Two of these blocks, side by side under the removable roof of a small underwater vehicle, supply about half of its added buoyancy; each must lift at least 17 N in sea water and survive 300 m, and 80 are needed a year. Measured from the vehicle's centre, one block hangs from M5 screws that come down through the roof at x 79, y ±45 and reach 8.8 mm below it. It has room from x 0 to 157.7, where the fixed part of the roof begins, y ±92 and 92 mm down, where a pressure tube passes, and it comes off and on with the roof at each service.

At 300 m ordinary foam would crush, so this is closed-cell PVC foam of 0.25 g/cm³. Each litre then lifts 0.775 kg in sea water, and 17 N asks for at least 2.24 L.

A plain block of 180 x 154 x 90 mm nearly fills the room and holds 2.49 L, which lifts 18.9 N. It leaves 2 mm to its twin's side, to the ends and above the tube, and passes the fixed part of the roof with 1.7 mm to spare. The upright corners have a 10 mm radius, since sharp foam edges crumble in handling.

It is routed from slab, with two holes 9.1 mm across and 10 mm deep at 90 mm pitch. Threaded bushes are bonded into them, because bare foam can't hold a screw thread. In water the lift presses the block against the roof. The screws only carry its 0.6 kg in air.

The model, in build123d:

```python
"""Middle foam. The origin is the middle of the top face, which lies against the roof at the vehicle's x 79, y 0; X here runs along the vehicle's y."""

from build123d import *

FOAM_R = 10
FOAM_INSERT = (9.1, 10)
MID_FOAM = (180, 154)
MID_FOAM_T = 90
MID_FOAM_PITCH = 90
DOWN = (Align.CENTER, Align.CENTER, Align.MAX)


def four(x, y):
    return [(x, y), (-x, y), (-x, -y), (x, -y)]


def corners(size):
    return four(size[0] / 2, size[1] / 2)


def outline(points, radii=0):
    """A polygon with one corner radius, or one for each corner."""
    with BuildSketch() as sketch:
        Polygon(*points, align=None)
        for point, radius in zip(points, radii if isinstance(radii, list) else [radii] * len(points)):
            if radius:
                fillet(sketch.vertices().sort_by_distance((*point, 0))[0], radius)
    return sketch.sketch if sketch.face().normal_at().Z > 0 else Sketch([-sketch.face()])


def bore(diameter, depth):
    Cylinder(diameter / 2, depth, align=DOWN, mode=Mode.SUBTRACT)


plan = outline(corners(MID_FOAM), FOAM_R)
pitch = MID_FOAM_PITCH
thickness = MID_FOAM_T

with BuildPart() as foam:
    extrude(plan, -thickness)
    with Locations((pitch / 2, 0), (-pitch / 2, 0)):
        bore(*FOAM_INSERT)

result = foam.part
```
